Please design the small panel that carries the main switch and charging socket on the flank of a household robot.

The flank is upright and round, with a radius of 137.2 at the panel's mid-height, and leans in by 0.7 degrees toward the top. Its window is 42.4 wide and 20.4 high with corners of 2. Take the window's centre as datum.

The rocker switch snaps into a cut-out of 19.2 x 12.9. Its frame is 21 x 15, and the rocker rises 5 above its seat. The socket needs a hole of 8.2, has a flange 10 across, and is held by a nut 10 across flats from behind.

Neither may stick out where a wall or a parcel's packing could strike it. Allow 30 N each way as the charging plug goes in and out. The robot lives indoors, in dust. We build 60,000 a year, one panel in each.

Switch and socket must sit below the surface, so the panel is a shallow tray with a flange, moulded in ABS.

The tray's floor lies at radius 132.5, and the flange's face at 139.2, 2 proud of the flank. The raised end of the rocker reaches 137.5, at least 0.8 below the face even where the face curves away.

The recess is 39 x 17 at its mouth. The rocker sits 7.5 to one side of the middle and the socket 11.5 to the other, which leaves 3.5 between their frames. Walls and floor are 1.6, and the tray enters the window with 0.1 to spare on each side.

The flange is 46 x 24 and laps the window by 1.8 all round. Pushing the plug in presses it on the flank. Pulling loads the cement: 30 N over 239 mm² is 0.13 MPa on average, and about 0.25 at the socket's end, since the pull is off-centre. The flange's back follows the flank's curve and lean, so the joint stays thin.

CAD program (CadQuery, mm):

```python
"""Port panel."""

import math
import cadquery as cq

THIN = 1.6
DRAFT = 1
BODY_R = 137.5
SHELL_LOW = 23
FLANK_DRAFT = 0.7
PORT_Z = 45
PORT_WIDTH = 46
PORT_HIGH = 24
PORT_PROUD = 2
PORT_FLOOR, PORT_IN_WIDTH, PORT_IN_HIGH = 132.5, 39, 17  # recess for switch and socket
ROCKER_Y, JACK_Y = -7.5, 11.5  # along the port


def rounded(z, long, wide, r):
    """A level rounded rectangle at height z, ready to extrude."""
    sketch = cq.Sketch().rect(long, wide).vertices().fillet(r)
    return cq.Workplane("XY", origin=(0, 0, z)).placeSketch(sketch)


def leaning(r, z0, z):
    """Radius at height z of a flank that has radius r at z0."""
    return r - (z - z0) * math.tan(math.radians(FLANK_DRAFT))


def make_port_panel():
    """Recessed panel for the main switch and the charging socket; its flange is cemented to the flank, and Z points out.
    The origin lies on the axis of the round flank, level with the window's centre, which is at Z = 137.2; Y points up."""
    face = leaning(BODY_R, SHELL_LOW, PORT_Z)
    wide, high = PORT_IN_WIDTH + 2 * THIN, PORT_IN_HIGH + 2 * THIN
    flange = (
        cq.Workplane("XY")
        .polyline([(leaning(face, 0, -15), -15), (leaning(face, 0, 15), 15), (face + PORT_PROUD, 15), (face + PORT_PROUD, -15)])
        .close()
        .revolve(360, (0, 0, 0), (0, 1, 0))
        .intersect(rounded(PORT_FLOOR, PORT_WIDTH, PORT_HIGH, 1.5).extrude(10))
    )
    tub = rounded(face + 0.3, wide, high, 2).extrude(PORT_FLOOR - THIN - face - 0.3, taper=DRAFT)
    recess = rounded(face + 3, PORT_IN_WIDTH, PORT_IN_HIGH, 0.6).extrude(PORT_FLOOR - face - 3, taper=DRAFT)
    floor = cq.Workplane("XY", origin=(0, 0, PORT_FLOOR))
    rocker = floor.center(ROCKER_Y, 0).rect(19.2, 12.9).extrude(-THIN)  # cut-out of a KCD1 rocker switch
    jack = floor.center(JACK_Y, 0).circle(8.2 / 2).extrude(-THIN)  # M8 panel socket, 5.5 x 2.1
    return flange.union(tub).cut(recess).cut(rocker).cut(jack)


result = make_port_panel()
```
